- Lower half of a folding camera drone's body; carries equipment and keeps out moderate rain. 500 a year.
- Datum: body centre in the arm plane; X nose, Y port, Z up.
- Upper half meets it at z 0. Outline there: x −240 to 223; half widths 68, 101, 118, 121, 117, 108, 89, 56 at x −210, −160, −90, −20, 50, 110, 165, 205. The upper half's edge has a rebate 3.2 deep, from 1.0 inside the skin inwards.
- Arm roots: 37.4 mm tubes on the four 45° diagonals; 48 mm collars begin at radius 206.
- Tray at z −61.5: M3 at (±96, ±47). Standoffs, same height: M3 at (±96, ±62).
- Camera plate, 104 square, top at z −84, hangs from gel bushes for 11 mm holes at (±25, ±44), z −76; 38 N.
- M12 breather (0, 0) and socket (−68, 0), z −76.
- Heat sink 66 × 57.4 at (−146, 0), z −72, with a 40 × 26 radio on top; M3 on 56 × 48.
- 16 mm button (−204, 0), z −56.
- Ground pads, 12 mm, at (±66, ±58), z −86.

The shell must hold many items at set heights and close against rain, so one moulding in glass-filled nylon replaces a skin with brackets. The wall is 2.2 mm, and the part leaves its mould straight along Z.

Half-round stubs of 42 mm outside leave a 37.6 mm bore, 0.1 mm of glue round each arm root. A tongue 1 mm thick and 3 mm high fits the upper half's rebate with 0.1 mm of glue on its outer side.

The camera plate lies in a well 112 mm square, which leaves 4 mm all round for it to sway on its bushes. Separate wells take heat sink and button, so neither reaches below the belly's lowest point.

Two cross ribs, 1.3 mm thick at the top, stand at x ±96. They join the eight 8.5 mm bosses whose threaded inserts carry tray and standoffs. The bosses are cored down to the wall to limit sink marks. The mould fills from the middle of the belly, where the breather's hole later removes the sprue.

CAD program (CadQuery, mm):

```python
"""Lower shell."""

import math
import cadquery as cq

ARMS = {"front right": -45, "front left": 45, "rear left": 135, "rear right": -135}
M3_CLEAR = 3.4
M12_CLEAR = 12.2
INSERT_D, INSERT_L = 4, 5  # M3 heat-set insert
BOSS_D = 8.5  # round an insert
TAIL_X, NOSE_X = -240, 223
HULL = [  # x, half width, keel, crown
    (-210, 68, -66, 60),
    (-160, 101, -84, 81),
    (-90, 118, -87, 90),
    (-20, 121, -87, 103),
    (50, 117, -87, 119),
    (110, 108, -86, 117),
    (165, 89, -78, 85),
    (205, 56, -56, 42),
]
FULL_ABOVE, FULL_BELOW = 2.1, 2.85  # of the sections; 2 is an ellipse
FRAMES = (2, 6, 12, 20, 30, 42, 55, 70, 85, 100, 113, 126, 138, 150, 160, 168, 174, 178)  # degrees from tail to nose
WALL = 2.2
STUB_D, STUB_END, STUB_BLEND = 42, 206, 12
LAP_H, LAP_OUT, LAP_IN, LAP_CLEAR_R = 3, 1.1, 2.1, 56  # the two shells are bonded along the arm plane
FRAME_Z = 20
FRAME_T = 1.52
WELL_W, WELL_R, WELL_Z, WELL_DRAFT = 112, 16, -76, 3  # the payload plate lies sunk in the belly
WELL_H = 30
DAMPER_HOLE = 11
DAMPER_PITCH = (50, 88)
PAYLOAD_SOCKET_X, PAYLOAD_SOCKET_BAY = -68, 28  # behind the camera plate
SINK_X = -146
SINK_Z = -72
SINK_L = 66
SINK_WINDOW = (50, 30)
FINS = 8
FIN_PITCH = 8
FIN_T = 1.4
SINK_SCREW_PITCH = (56, 48)
STOP_X = -204
STOP_Z = -56
STOP_BAY = 24
STOP_HOLE = 16.2
REST_PITCH = (132, 116)
REST_D = 12
REST_Z = -86
POST_X, POST_Y, STANDOFF_L = 96, 62, 40  # the standoffs rise from the tray's height to a plate inside the body, FRAME_T thick, with its top at z = -FRAME_Z
TRAY_W = 110
TRAY_SCREW_Y = 47
TRAY_Z = -FRAME_Z - FRAME_T - STANDOFF_L
RIB_T = 1.3


def sin(degrees):
    return math.sin(math.radians(degrees))


def cos(degrees):
    return math.cos(math.radians(degrees))


def polar(radius, degrees):
    return radius * cos(degrees), radius * sin(degrees)


def corners(x, y):
    return [(x, y), (-x, y), (-x, -y), (x, -y)]


def hull_lines(inset):
    """Frames (x, half width, keel, crown) on a fair curve through HULL, that far inside the skin."""
    middle, half = (NOSE_X + TAIL_X) / 2, (NOSE_X - TAIL_X) / 2
    stations = [0, *(math.acos((middle - row[0]) / half) for row in HULL), math.pi]
    fair = cq.Edge.makeSpline(
        [cq.Vector(), *(cq.Vector(*row[1:]) for row in HULL), cq.Vector()], parameters=stations
    )
    frames = []
    for angle in FRAMES:
        width, keel, crown = fair.positionAt(math.radians(angle), mode="parameter").toTuple()
        less = inset * sin(angle)
        frames.append((middle - (half - inset) * cos(angle), width - less, keel + less, crown - less))
    return frames


def hull_frame(x, width, keel, crown):
    points = []
    for angle in range(-90, 270, 18):
        full, height = (FULL_ABOVE, crown) if sin(angle) > 0 else (FULL_BELOW, -keel)
        y, z = polar((abs(cos(angle)) ** full + abs(sin(angle)) ** full) ** (-1 / full), angle)
        points.append(cq.Vector(x, width * y, height * z))
    return cq.Wire.assembleEdges(
        [cq.Edge.makeSpline(points, periodic=True, parameters=list(range(len(points) + 1)))]
    )


def hull(inset):
    return cq.Solid.makeLoft([hull_frame(*frame) for frame in hull_lines(inset)])


def stub_plane(heading, radius):
    return cq.Plane(origin=(*polar(radius, heading), 0), xDir=(0, 0, 1), normal=(*polar(1, heading), 0))


def skin(inset):
    """The lower half of the hull with its four stubs blended in.
    Inside the skin, it runs on past the arm plane and the stubs' ends."""
    body = cq.Workplane(obj=hull(inset))
    for heading in ARMS.values():
        stub = cq.Workplane(stub_plane(heading, STUB_END + inset)).circle(STUB_D / 2 - inset).extrude(-STUB_END / 2)
        body = body.union(stub)
    upper = cq.Workplane(origin=(0, 0, inset / 2)).box(600, 600, 200, centered=(True, True, False))
    return body.cut(upper).faces("%CYLINDER").edges("%BSPLINE").fillet(STUB_BLEND + inset)


def lap_outline(inset):
    """The hull's outline in the arm plane."""
    side = [(x, width) for x, width, _, _ in hull_lines(inset)]
    return cq.Workplane().spline(side + [(x, -y) for x, y in reversed(side)], periodic=True, makeWire=True)


def lap_band(outer, inner):
    """The strip between two insets of that outline, broken at the stubs."""
    band = lap_outline(outer).extrude(LAP_H).cut(lap_outline(inner).extrude(LAP_H))
    for heading in ARMS.values():
        gap = (
            cq.Workplane()
            .rect(2 * STUB_END, 2 * LAP_CLEAR_R - 2 * (inner - WALL))
            .extrude(LAP_H)
            .rotate((0, 0, 0), (0, 0, 1), heading)
        )
        band = band.cut(gap)
    return band


SINK_W = (FINS - 1) * FIN_PITCH + FIN_T
POSTS, TRAY_SCREWS = corners(POST_X, POST_Y), corners(POST_X, TRAY_SCREW_Y)
DAMPERS, RESTS = (corners(x / 2, y / 2) for x, y in (DAMPER_PITCH, REST_PITCH))
SINK_SCREWS = corners(SINK_SCREW_PITCH[0] / 2, SINK_SCREW_PITCH[1] / 2)


def payload_outline(inset, z):
    """A rounded square with the socket's bay running out to the tail."""
    w, r = WELL_W / 2 + inset, WELL_R + inset
    bay, blend = PAYLOAD_SOCKET_BAY / 2 + inset, 3 * WALL - inset
    return (
        cq.Workplane(origin=(0, 0, z))
        .moveTo(w, r - w)
        .lineTo(w, w - r)
        .tangentArcPoint((w - r, w), relative=False)
        .lineTo(r - w, w)
        .tangentArcPoint((-w, w - r), relative=False)
        .lineTo(-w, bay + blend)
        .tangentArcPoint((-w - blend, bay), relative=False)
        .lineTo(PAYLOAD_SOCKET_X, bay)
        .tangentArcPoint((PAYLOAD_SOCKET_X, -bay), relative=False)
        .lineTo(-w - blend, -bay)
        .tangentArcPoint((-w, -bay - blend), relative=False)
        .lineTo(-w, r - w)
        .tangentArcPoint((r - w, -w), relative=False)
        .lineTo(w - r, -w)
        .tangentArcPoint((w, r - w), relative=False)
        .close()
        .val()
    )


def belly_wells(inset):
    """For the payload plate and its socket, the heat sink and the stop button."""
    spread = WELL_H * math.tan(math.radians(WELL_DRAFT))
    payload = cq.Workplane(
        obj=cq.Solid.makeLoft(
            [
                payload_outline(inset, WELL_Z + inset),
                payload_outline(inset + spread, WELL_Z + inset - WELL_H),
            ],
            True,
        )
    )
    sink_roof = (
        cq.Sketch()
        .rect(SINK_L + 2 * (WALL + inset), SINK_W + 2 * (WALL + inset))
        .vertices()
        .fillet(WALL + inset)
        .reset()
    )
    sink = (
        cq.Workplane(origin=(SINK_X, 0, SINK_Z + inset))
        .placeSketch(sink_roof)
        .extrude(-WELL_H, taper=-WELL_DRAFT)
    )
    stop = (
        cq.Workplane(origin=(STOP_X, 0, STOP_Z + inset))
        .circle(STOP_BAY / 2 + inset)
        .extrude(-WELL_H, taper=-WELL_DRAFT)
    )
    payload, sink, stop = (well.faces(">Z").edges().fillet(1 + inset) for well in (payload, sink, stop))
    return payload.union(sink).union(stop)


def belly_rests(inset):
    return (
        cq.Workplane(origin=(0, 0, REST_Z + inset))
        .pushPoints(RESTS)
        .circle(REST_D / 2 + 1 - inset / 2)
        .extrude(10, taper=-30)
    )


drilled = True

core = cq.Solid.makeCone(INSERT_D / 2 - 0.4, INSERT_D / 2 - 0.1, 24, pnt=cq.Vector(0, 0, -INSERT_L - 1 - 24))
frames = (  # two ribs with their bosses carry tray and standoffs
    cq.Workplane(origin=(0, 0, TRAY_Z))
    .pushPoints([(POST_X, 0), (-POST_X, 0)])
    .rect(RIB_T, 2 * TRAY_W)
    .extrude(-30, taper=-0.6)
    .pushPoints(POSTS + TRAY_SCREWS)
    .circle(BOSS_D / 2)
    .extrude(-30, taper=-0.6)
    .pushPoints(POSTS + TRAY_SCREWS)
    .circle(INSERT_D / 2)
    .cutBlind(-INSERT_L - 1)
    .pushPoints(POSTS + TRAY_SCREWS)
    .cutEach(lambda loc: core.moved(loc), True)  # cored down to the wall
)

room = skin(WALL).union(belly_rests(WALL)).cut(belly_wells(WALL)).cut(frames)

payload_holes = (
    cq.Workplane(origin=(0, 0, WELL_Z))
    .pushPoints(DAMPERS)
    .circle(DAMPER_HOLE / 2)
    .extrude(WALL)
    .pushPoints([(PAYLOAD_SOCKET_X, 0), *([(0, 0)] if drilled else [])])  # the vent is in the middle
    .circle(M12_CLEAR / 2)
    .extrude(WALL)
)
stop_hole = cq.Workplane(origin=(STOP_X, 0, STOP_Z)).circle(STOP_HOLE / 2).extrude(WALL)
sink_holes = (
    cq.Workplane(origin=(SINK_X, 0, SINK_Z))
    .rect(*SINK_WINDOW)
    .extrude(WALL)
    .edges("|Z")
    .fillet(2)
    .pushPoints(SINK_SCREWS)
    .circle(M3_CLEAR / 2)
    .extrude(WALL)
)

boss = cq.Solid.makeCone(BOSS_D / 2, BOSS_D / 2 - 0.1, INSERT_L + 1)
sink_screws = cq.Workplane(origin=(SINK_X, 0, SINK_Z + WALL)).pushPoints(SINK_SCREWS)
sink_bosses = sink_screws.eachpoint(lambda loc: boss.moved(loc), True)
sink_inserts = sink_screws.circle(INSERT_D / 2).extrude(INSERT_L + 1)

shell = (
    skin(0)
    .union(belly_rests(0))
    .cut(belly_wells(0))
    .cut(room)
    .union(lap_band(LAP_OUT, LAP_IN))
    .cut(payload_holes)
    .cut(stop_hole)
    .cut(sink_holes)
    .union(sink_bosses)
    .cut(sink_inserts)
)

result = shell
```
